Inside a sealed pod, a 100 g battery pack has to hang from the lid in any attitude, so that no wire reaches the lower shell. Design the part that carries it. 50,000 a year.

Heights are from the circuit board's underside; x and y from the motor's axis; mm.
- Fixing: 2.2 × 9.5 screws pass through this part and the 1.6 board into the lid, at (0, -90) and (±15.5, -36.5). They must bite about 5.
- Pack: 37.6 × 68 × 18.8, centred at y -57.2, top at -29. It is glued to a foam pad, 30 × 24 × 3, to be squeezed by about 1. Once the pod is shut, ribs in the lower shell bear the pack from below.
- Plugs hang down to -16.5, and their leads need 8 below them.
- Motor: 35.8 across, up to 65 °C. Keep its heat off the cells.
- Two motor leads, 1.6 thick, pass down at (±15.4, -17.5) and must be held.
- The pod is 40.2 wide inside at -19, and its front wall stands there at y -94.6. Below that, its walls lean in by 1°, to a width of 39.1 at the floor, at -50.

One moulding can do four jobs: carry the pack, clamp the board, shield the cells and hold the leads. PC-ABS stays stiff at 65 °C, and the part moulds without slides.

A plate 2.2 mm thick and 36 mm wide has its underside at -27. That is 2 mm above the pack, so the 3 mm pad is squeezed by 1 mm. Its upper face leaves 8.3 mm under the plugs for the leads.

Three 8 mm legs rise to the board on its own screws, so no extra fixings are needed. The front leg stands on an arm. Each leg is bored 5.4 mm from below to a floor 2.8 mm thick. A 9.5 mm screw then passes floor and board, and has 5.1 mm left for the lid.

Flats keep the legs' feet off the pod. Fully round feet would reach x ±19.6 and y -94.3, and the walls at that height stand at ±19.96 and -94.46, so the gaps would be 0.36 and 0.16 mm. But the part can shift by 0.15 mm on its screws, and the lid by as much on the pod: 0.3 mm together, so the front foot could touch. The feet therefore have flats at x ±19.3 and y -93.8. Round legs above them would start at x ±19.5 and y -94.0, so the flats run on up the legs, leaning in with their draft. These leave gaps of 0.66 mm, and 1.1 mm of wall beside the bores.

At the motor's end a 1.6 mm wall hangs down over the full height of the pack, 3.4 mm from the can. Beside it, two slotted eyes of 1.8 mm take the leads, which press in through a 1.3 mm gap.

The model, in FreeCAD:

```python
"""Battery clamp. Stands on the board's screws and carries the pack, so that all wiring stays with the lid; its end wall shields the cells from the motor.

Here z = 0 is the plate's underside, 27 below the board's, and z points up to the lid; x and y are from the motor's axis.
BOARD_Z, CLAMP_Z and PACK_Z (the pack's middle) are heights above the floor that the whole product stands on."""

import math
import FreeCAD as App
import Part
from FreeCAD import Vector

GAP = 0.3
BOSS_DRAFT, RIB_DRAFT = 0.6, 0.55
SMALL_CLEAR = 2.5
BOARD_Y = -64
BOARD_Z = 68.4
BOARD_HOLES = [(0, -26), (-15.5, 27.5), (15.5, 27.5)]
CELL_D, PACK_L, PACK_Y, PACK_Z = 18.8, 68, -57.2, 30  # two sleeved 18650 cells
CLAMP_Z, CLAMP_T, CLAMP_W, PACK_PAD = 41.4, 2.2, 36, (30, 24, 3)
CLAMP_LEG, LEG_BORE, LEG_FLOOR, SHIELD_T, LEAD_CLIP = 8, 5.4, 2.8, 1.6, (15.4, -17.5)
LEG_FLATS = (19.3, 93.8)  # how far the feet reach to the sides and to the front, 0.66 short of the pod's walls


def tan(degrees):
    return math.tan(math.radians(degrees))


def both(places):
    """The places on the right, and their mirror images on the left."""
    return [(s * x, y) for x, y in places for s in (-1, 1)]


def block(size, z0, z1, lean):
    """A drafted block about the z axis, of that size at z0 and narrowing toward z1."""
    def outline(z, inset):
        x, y = size[0] / 2 - inset, size[1] / 2 - inset
        return Part.makePolygon([Vector(-x, -y, z), Vector(x, -y, z), Vector(x, y, z), Vector(-x, y, z), Vector(-x, -y, z)])
    return Part.makeLoft([outline(z0, 0), outline(z1, abs(z1 - z0) * tan(lean))], True, True)


def post(place, d, z0, z1, lean):
    """A round boss or cored pocket, d across at z0 and narrowing up to z1."""
    height = z1 - z0
    return Part.makeCone(d / 2, d / 2 - height * tan(lean), height, Vector(*place, z0))


def slot(x, y0, y1, r):
    """A plate with round ends, centred on (x, y0) and (x, y1)."""
    outline = Part.Wire([
        Part.LineSegment(Vector(x + r, y0, 0), Vector(x + r, y1, 0)).toShape(),
        Part.Arc(Vector(x + r, y1, 0), Vector(x, y1 + r, 0), Vector(x - r, y1, 0)).toShape(),
        Part.LineSegment(Vector(x - r, y1, 0), Vector(x - r, y0, 0)).toShape(),
        Part.Arc(Vector(x - r, y0, 0), Vector(x, y0 - r, 0), Vector(x + r, y0, 0)).toShape(),
    ])
    return Part.Face(outline).extrude(Vector(0, 0, CLAMP_T))


def keyhole(x, y, r, width, length):
    """A round seat for a lead, open toward +y through a narrower mouth."""
    w = width / 2
    h = math.sqrt(r ** 2 - w ** 2)
    left, right = Vector(x - w, y + h, 0), Vector(x + w, y + h, 0)
    seat = Part.Arc(right, Vector(x, y - r, 0), left).toShape()
    mouth = Part.makePolygon([left, Vector(x - w, y + length, 0), Vector(x + w, y + length, 0), right])
    return Part.Face(Part.Wire([seat] + mouth.Edges)).extrude(Vector(0, 0, CLAMP_T))


def board_screws():
    return [(x, BOARD_Y + y) for x, y in BOARD_HOLES]


legs, high, front = board_screws(), BOARD_Z - CLAMP_Z, PACK_Y - PACK_PAD[1] / 2 - 1
rear, clips = PACK_Y + PACK_L / 2 + GAP + SHIELD_T, both([LEAD_CLIP])

plate = Part.makeBox(CLAMP_W, rear - front, CLAMP_T, Vector(-CLAMP_W / 2, front, 0))
feet = [slot(0, legs[0][1], front + CLAMP_LEG, CLAMP_LEG / 2 + 0.3)]
feet += [Part.makeCylinder(CLAMP_LEG / 2 + 0.1, CLAMP_T, Vector(x, y, 0)) for x, y in legs[1:]]
tabs = [slot(x, y - 4, y, 2.5) for x, y in clips]
clamp = plate.multiFuse(feet + tabs).removeSplitter()
clamp = clamp.cut([keyhole(x, y, 0.9, 1.3, 4) for x, y in clips])  # clips for the motor's leads

posts = []
for (x, y), angle in zip(legs, (-90, 180, 0)):  # each cone's seam faces outward, where the flat takes it off
    leg = post((x, y), CLAMP_LEG, CLAMP_T, high, BOSS_DRAFT)
    leg.rotate(Vector(x, y, 0), Vector(0, 0, 1), angle)
    posts.append(leg)
clamp = clamp.multiFuse(posts).removeSplitter()
clamp = clamp.common(block([2 * reach for reach in LEG_FLATS], 0, high + 1, BOSS_DRAFT))  # flats on feet and legs; cut before the shield, which hangs below

shield = block((CLAMP_W - 1, SHIELD_T), 0, PACK_Z - CELL_D / 2 - CLAMP_Z, RIB_DRAFT)
shield.translate(Vector(0, rear - SHIELD_T / 2, 0))
clamp = clamp.fuse(shield).removeSplitter()

# deep holes, drafted for their core pins
clamp = clamp.cut([post(place, LEG_BORE, 0, high - LEG_FLOOR, BOSS_DRAFT) for place in legs])
clamp = clamp.cut([Part.makeCylinder(SMALL_CLEAR / 2, high, Vector(x, y, 0)) for x, y in legs])

result = clamp.removeSplitter()
Part.show(result)
```
